Five electrical boxes of a driverless forklift share one carrier on the front face of a steel bulkhead, and should go in and out together. Their bodies are 180 × 130, 165 × 50, 120 × 80, 90 × 60 and 70 × 40 mm. Each has feet 5 mm thick and 14 mm longer at both ends, held by M5 × 12 screws on the feet's centre; the largest needs four, the two at each end 110 mm apart, the others two. Together they weigh 4.2 kg, and the pump controller and converter give off heat. Room on the bulkhead is ±345 mm from the centreline and from 395 to 660 mm above the floor; its M8 threads are at ±255 mm, heights 415 and 625. The truck shakes on floor joints. 120 a year.

Wiring five boxes deep inside the truck is slow, so they are screwed to a plate on the bench, and the plate then goes on with four M8 screws.

It is 8 mm aluminium 5052, 540 × 240 mm. Aluminium spreads the heat of the pump controller and the converter and passes it to the bulkhead behind. The 8 mm gives each M5 screw almost nine turns of thread, so no nuts are needed at the back, where the plate lies flat on the steel.

The two hot boxes sit in the lower row, side by side, with the monitor, contactor and fuse in a row above. The boxes take twelve threads in all, and the outermost foot ends 249 mm from the middle. Outline and holes are laser cut, and then the threads are tapped. The corners have a 10 mm radius.

The part in CadQuery (millimetres):

```python
"""Power plate, drawn flat: x runs from the truck's centreline to its left, y is the height above the floor, and z points forward from the bulkhead's front face."""

import cadquery as cq

SIDES = (-1, 1)  # the truck's right and left; for heights, below and above
CLEAR = {3: 3.4, 4: 4.5, 5: 5.5, 6: 6.6, 8: 9, 10: 11, 12: 13.5, 16: 17.5, 20: 22}
ALU_T = 8
POWER_PLATE, POWER_Z = (540, 240), 520
POWER_SCREWS = [(s * 255, POWER_Z + k * 105) for s in SIDES for k in SIDES]
UNIT_EAR = 14
POWER_UNITS = {  # length, width, u, v, turn
    "Pump controller": (180, 130, -110, 475, 0),
    "Main contactor": (90, 60, 60, 590, 0),
    "Main fuse": (70, 40, 200, 590, 0),
    "Converter": (120, 80, 130, 470, 0),
    "Lift monitor": (165, 50, -125, 595, 0),
}


def seat(unit):
    """A bought box's place on its plate."""
    _, _, u, v, turn = unit
    return cq.Location((u, v, 0), (0, 0, turn))


def own_ears(unit):
    length, width, *_ = unit
    rows = (10 - width / 2, width / 2 - 10) if width > 100 else (0,)
    return [(s * (length + UNIT_EAR) / 2, v) for s in SIDES for v in rows]


def ears(*units):
    """The M5 screws of bought boxes, on their plate."""
    return [(seat(unit) * cq.Location((u, v, 0))).toTuple()[0][:2] for unit in units for u, v in own_ears(unit)]


plate = (
    cq.Workplane("XY")
    .center(0, POWER_Z)
    .rect(*POWER_PLATE)
    .extrude(ALU_T)
    .edges("|Z")
    .fillet(10)
)
screws = cq.Workplane("XY").pushPoints(POWER_SCREWS).circle(CLEAR[8] / 2).extrude(ALU_T)
taps = cq.Workplane("XY").pushPoints(ears(*POWER_UNITS.values())).circle(5 / 2).extrude(ALU_T)

result = plate.cut(screws).cut(taps)
```
